At the open end of each tow-bar arm a 25.4 mm rod slides in and out. This part guides it there and stops it at full reach. Measure from the arm's end face.

The arm is aluminium 6061 with a 35.2 mm bore, and the part is welded to it. The rod runs in a pressed-in nylon bush, 28.6 mm outside and 38.1 mm long, behind a wiper 31.75 mm across and 3.2 mm thick. Both wear, and must be changed without taking the rod's inner end apart. A 34 mm head on the rod must come to rest 109 mm inside the arm. The coupling on the rod's outer end must come to rest 30 mm outside it.

The pull at full reach is 9.6 kN, and the rod presses sideways on the bush with about 1.9 kN. Grit and salt water. Two per bar, 6,000 a year.

It is welded to a 6061 arm, so it is 6061 as well, turned from bar in two set-ups.

One piece does both jobs. A 44 mm collar stands 30 mm out of the arm, and its shoulder seats on the arm's end. A 35 mm spigot reaches 109 mm in and stops the rod's head. Stopping the head that deep also keeps it well behind the bush, so the two hold the rod straight.

The pull goes down the spigot as compression. Its thinnest ring is round the bush, 35 mm outside and 28.6 mm inside: 9,600 / 320 = 30 MPa.

The bore steps down from the front: 31.75 mm for the wiper, 28.6 mm for the bush, then 27 mm, which clears the rod. Wiper and bush can both be drawn out forwards. The spigot's tip is chamfered to enter the arm.

The part in CadQuery (millimetres):

```python
"""Mouth collar. Its long spigot stops the guide head. Bush and wiper go in, and are changed, from the front.

Drawn along z from the collar's outer face, with +z into the arm; the arm's end face is at z = 30."""

import cadquery as cq

ARM_FROM = -570
BORE = 35.2
COLLAR_D, COLLAR_OUT, NOSE_D, NOSE_LONG = 44, 30, 37, 8
ROD_HOLE = 27
BUSH_D = 28.6
MOUTH_BUSH_LONG = 38.1
WIPER_D = 31.75
WIPER_T = 3.2
MOUTH = ARM_FROM - COLLAR_OUT
HOOK_X = -410
LOCK_PLAY = 1
HEAD_LONG = 50
HEAD_OUT = HOOK_X - LOCK_PLAY - HEAD_LONG  # where the guide head meets the collar
COLLAR_LONG = HEAD_OUT - MOUTH
COLLAR = [(NOSE_D / 2, 0), (COLLAR_D / 2, NOSE_LONG), (COLLAR_D / 2, COLLAR_OUT - 2), (COLLAR_D / 2 - 2, COLLAR_OUT),
          ((BORE - 0.2) / 2, COLLAR_OUT), ((BORE - 0.2) / 2, COLLAR_LONG - 0.5), ((BORE - 1.2) / 2, COLLAR_LONG)]
BUSH_TO = WIPER_T + MOUTH_BUSH_LONG + 0.2
points = [*COLLAR, (ROD_HOLE / 2, COLLAR_LONG), (ROD_HOLE / 2, BUSH_TO), (BUSH_D / 2, BUSH_TO), (BUSH_D / 2, WIPER_T), (WIPER_D / 2, WIPER_T), (WIPER_D / 2, 0)]

result = cq.Workplane("XZ").polyline(points).close().revolve(360, (0, 0), (0, 1))
```
